A robot vacuum wipes hard floors with a pad that it drags behind its wheels, dry or slightly damp. The pad hangs by hook-and-loop tape, sunk flush, under a flat plate that rides 2.4 mm above the floor. Seen from below, with the robot's centre as origin, the plate ends at the rear in an arc of 158 mm radius. In front, a lip across its whole width comes down to 1.4 mm above the floor; its rear face lies 59 mm behind the centre. The pad must touch the floor over a width of at least 250 mm, must not be peeled off by door strips, and has to survive the washing machine. One goes in each robot, 60,000 a year.

Microfibre picks up fine dust dry and washes well. It comes as a web, so a steel-rule die cuts the outline in one stroke. The die leaves the edge raw, though, and a raw edge frays in the washing machine. Microfibre is polyester and polyamide, which melt, so an ultrasonic tool welds a border 2 mm wide all round, just inside the outline. That still leaves over 280 mm of width to wipe with. The tool presses the border to 0.8 mm from below, so the top stays flat for the loop tapes. These are sewn on after the welding: the front ones start 1.2 mm behind the pad's front edge and overlap the border by 0.8 mm, with their stitches behind it.

Thickness decides how well it wipes. The plate leaves 2.4 mm, so a 3 mm cloth is squeezed by 0.6 mm, which lets it follow an uneven floor. How much of the robot's weight that takes off the wheels has to be tested.

The outline follows the plate's arc at 158 mm, so the whole cloth is backed and no loose edge trails. The front edge is straight and lies 0.3 mm behind the lip. The lip comes down 1 mm below the plate, which hides the whole of the 0.8 mm border, and a door strip meets the lip before it meets the cloth. The front corners are rounded to 6 mm, since sharp ones fray and lift first. That gives a pad about 287 mm wide and 99 mm deep.

The part in CadQuery (millimetres):

```python
"""Mop cloth. Microfibre pad, drawn at its free thickness; its leading edge lies behind the plate's lip."""

import cadquery as cq

MOP_RADIUS = 158
MOP_LIP_BACK = -59
CLOTH = 3
BORDER, BORDER_THICKNESS = 2, 0.8       # the edge, welded all round against fraying


def mop_plate(inset, front, a, b):
    depth = 200 + front - inset
    return (
        cq.Workplane("XY", origin=(0, 0, a))
        .circle(MOP_RADIUS - inset)
        .extrude(b - a)
        .intersect(
            cq.Workplane("XY", origin=(0, -200, a))
            .box(400, depth, b - a, centered=(True, False, False))
        )
        .edges("|Z")
        .fillet(6 - inset)
    )


# the border is pressed thin from below; its top stays level with the pad's
border = mop_plate(0, MOP_LIP_BACK - 0.3, CLOTH - BORDER_THICKNESS, CLOTH)
pad = mop_plate(BORDER, MOP_LIP_BACK - 0.3, 0, CLOTH)

result = border.union(pad)
```
